Under the tail of a field robot, a spray nozzle hangs in a removable fork from a 2 mm sheet panel that slopes at 45° and faces down, and this piece joins the two. Taking the centre of the hose's way as datum, with distances down the slope first, the panel has 4.5 mm holes at −36 (±22) and +4 (±24) mm and a rubber grommet whose 21 mm flange stands 2 mm proud; the fork's foot covers −37 to +31 by 60 mm, with 4.5 mm holes at −27 and +23 and an 18 mm opening for a 6 mm hose. It bears under 0.2 kg, shaken and splashed with mud and spray, and the fork must come off from outside; one a year is made.

The fork has to come off from outside, and a 2 mm sheet holds no useful thread, so a thick block carries the threads for both neighbours. It is cut by laser from 10 mm 6061-T6 plate and finished on the mill, then tumbled to take the edges off.

Ten millimetres gives each M4 x 10 screw 8 mm of thread after 2 mm of sheet. The panel's four screws come from inside and the fork's two from outside, so either joint opens without the other.

An 18 mm hole matches the fork's opening and passes the hose with room to bend. Behind it, a recess 23 mm wide and 2.5 mm deep clears the grommet's flange, so the block lies flat on the panel. The way has no drain of its own: it runs downhill at 45° and lets water out through the fork's opening, save for a drop in the recess. A cross hole from a side edge would lie level and drain nothing.

At 78 x 70 mm the block supports the whole foot, with 5 mm to spare on each side and 1 mm at the lower end.

The model, in CadQuery:

```python
"""Nozzle base. The origin is the middle of its back, which lies on the panel; x runs down the slope and z outward.
The centre of the hose's way, the brief's datum, is at x = 7."""

import cadquery as cq

BASE_L = 78
BASE_W = 70
BASE_T = 10
BASE_SCREWS, FORK_SCREWS = ((-29, -22), (-29, 22), (11, -24), (11, 24)), ((-20, 0), (30, 0))
PIVOT_U = 7
HOSE_HOLE = 18
HOSE_GROMMET = (16, 12, 21)
GROMMET_RECESS = (HOSE_GROMMET[2] + 2, 2.5)  # in the back of the nozzle base

base = (
    cq.Workplane("XY")
    .box(BASE_L, BASE_W, BASE_T, centered=(True, True, False))
    .edges("|Z")
    .fillet(4)
    .faces("<Z")
    .workplane(origin=(PIVOT_U, 0, 0))
    .cboreHole(HOSE_HOLE, GROMMET_RECESS[0], GROMMET_RECESS[1])
    .faces(">Z")
    .workplane(origin=(0, 0, BASE_T))
    .pushPoints(BASE_SCREWS + FORK_SCREWS)
    .hole(4)  # M4
)

result = base
```
